This is the roof of a quadcopter's body and the seat of its battery, a 0.35 kg pack that presses down with 21 N at full thrust. Two 20 mm straps hold the pack, side by side near the middle. The datum is the frame's centre, x toward the tail.

The plate rests on eight 5 mm standoffs, tapped M3, at x −66.5, y ±13.5; −30, ±12.5; 31.5, ±15.25; and 61.5, ±13.5. Two upright camera plates, 1.5 mm thick with tabs 6.2 wide, enter it from below at x −57.5 and −41, y ±14.85. The camera between them tilts up and must see past the roof. A 1/4-36 aerial socket mounts at the tail. Propeller tips sweep 101.6 mm round axes at x and y ±127.3. Low mass matters, and no carbon or glass laminate can be cut. Quantity: 5,000 a year.

The battery sets the strength. Its 21 N falls between standoffs 61.5 mm apart, at most 0.32 N m. Beside the windows, strap slots and accessory holes about 18.5 mm of width is left, so a 2 mm plate sees 26 MPa. Phenolic laminate carries that at half the mass of aluminium.

The deck is 42 mm wide, enough for a 42 × 2 mm slot on each side that passes both straps, with 3.8 mm of plate outside it. Toward nose and tail it narrows to the standoffs, and the propellers clear it by 23 mm. Ahead of x = −44 the middle is cut away, leaving two prongs, so the tilted camera looks out between them.

Windows and a lattice in the tail save mass. A 6.5 mm hole takes the aerial socket, and small slots take ties. The plate is drilled and routed, because a laser would char its edges; the screw holes are countersunk slightly on top.

The part in build123d (millimetres):

```python
"""Top plate."""

from build123d import *

PLATE_T = 2
M3_CLEAR = 3.2
SLOT_W = 2  # slots for straps and ties
LEAD_IN = 0.3  # countersink on the side where a screw enters its hole
NOSE_X, NOSE_Y = -66.5, 13.5
FRONT_X, FRONT_Y = -30, 12.5
REAR_X, REAR_Y = 31.5, 15.25
TAIL_X, TAIL_Y = 61.5, 13.5
STANDOFFS = [(x, side * y) for x, y in ((NOSE_X, NOSE_Y), (FRONT_X, FRONT_Y), (REAR_X, REAR_Y), (TAIL_X, TAIL_Y)) for side in (-1, 1)]
LOBE_R = 3.9  # plate round a standoff
BODY_Y = NOSE_Y + LOBE_R
CAMERA_T = 1.5
CAMERA_W = 28  # standard 28 mm camera, M2 side screws
CAMERA_PLAY = 0.2  # to slide the camera in; its screws draw the plates up to it
TAB_XS = (-57.5, -41)  # middles of the camera plates' tabs
TAB_SLOT = (7, CAMERA_T + 0.2)
TAB_Y = (CAMERA_W + CAMERA_PLAY + CAMERA_T) / 2
FORK_X = -44
DECK_Y = 21
TOP_OUTLINE = [(FORK_X, 0, 0), (FORK_X, NOSE_Y - LOBE_R, 1.5), (NOSE_X - LOBE_R, NOSE_Y - LOBE_R, 3.8), (NOSE_X - LOBE_R, BODY_Y, 3.8),
               (-27, BODY_Y, 50), (-18, 19, 2), (-16, DECK_Y, 2), (28, DECK_Y, 2), (30.5, 19, 3), (41, 16.5, 45), (64, 17.2, 3.5),
               (66.5, 10.8, 4), (70, 9.5, 5), (73.5, 5.8, 1.5), (66.8, 2.5, 3), (66.8, 0, 0)]
TOP_CROSS_SLOT = (-34.5, 17)  # x, length
TOP_STRAP = (7, 16.2, 42)  # x, y, length: battery straps
TOP_WINDOW_X = -7.3  # middle of the two windows
TOP_WINDOW = (10, 17, 2)
TOP_WINDOW_PITCH = 14.6
TOP_HOLE_X, TOP_HOLE_PITCH, TOP_HOLE_D = -6.5, 24, 2.8  # four accessory holes round them
TOP_TIE_X, TOP_TIE_PITCH, TOP_TIE_L = 15.3, 7.7, 4.8
TOP_DIAMOND = [(23.5, 0, 1.2), (35.5, 4.8, 2), (44.8, 0, 1.2)]
TOP_LEAF = [(36.8, 11.4, 1.2), (46.5, 9.4, 10), (57, 1.8, 1.2), (45.3, 2.4, 4), (36.8, 8.3, 1.5)]
AERIAL_D = 6.5  # SMA bulkhead socket, 1/4-36


def corner(sketch, x, y):
    return sketch.vertices().sort_by_distance((x, y, 0))[0]


def outline(corners):
    """A face through the corners, each rounded by its radius."""
    with BuildSketch(mode=Mode.PRIVATE) as shape:
        with BuildLine():
            Polyline(*[(x, y) for x, y, _ in corners], close=True)
        make_face()
        for x, y, radius in corners:
            if radius:
                fillet(corner(shape, x, y), radius)
    return shape.sketch


def symmetric(half):
    """The same from the +y half; an end without a radius lies in the middle of a straight edge."""
    return outline([c for c in half if c[1] or c[2]] + [(x, -y, radius) for x, y, radius in half[-2:0:-1]])


strap_x, strap_y, strap_l = TOP_STRAP
cross_x, cross_l = TOP_CROSS_SLOT
with BuildPart() as plate:
    with BuildSketch():
        add(symmetric(TOP_OUTLINE))
        with Locations(*[(x, side * TAB_Y) for x in TAB_XS for side in (-1, 1)]):
            SlotOverall(*TAB_SLOT, mode=Mode.SUBTRACT)
        with Locations((cross_x, 0)):
            SlotOverall(cross_l, SLOT_W, rotation=90, mode=Mode.SUBTRACT)
        with Locations((strap_x, -strap_y), (strap_x, strap_y)):
            SlotOverall(strap_l, SLOT_W, mode=Mode.SUBTRACT)
        with Locations((TOP_WINDOW_X, 0)), GridLocations(TOP_WINDOW_PITCH, 0, 2, 1):
            RectangleRounded(*TOP_WINDOW, mode=Mode.SUBTRACT)
        with Locations((TOP_TIE_X, 0)), GridLocations(TOP_TIE_PITCH, TOP_TIE_PITCH, 2, 2):
            SlotOverall(TOP_TIE_L, SLOT_W, mode=Mode.SUBTRACT)
        # Lattice of the tail
        add(symmetric(TOP_DIAMOND), mode=Mode.SUBTRACT)
        for side in (-1, 1):
            add(outline([(x, side * y, radius) for x, y, radius in TOP_LEAF]), mode=Mode.SUBTRACT)
    extrude(amount=PLATE_T)
    with Locations((0, 0, PLATE_T)), Locations(*STANDOFFS):
        CounterSinkHole(M3_CLEAR / 2, M3_CLEAR / 2 + LEAD_IN, counter_sink_angle=90)
    with Locations((TOP_HOLE_X, 0)), GridLocations(TOP_HOLE_PITCH, TOP_HOLE_PITCH, 2, 2):
        Hole(TOP_HOLE_D / 2)
    with Locations((TAIL_X, 0)):
        Hole(AERIAL_D / 2)

result = plate.part
```
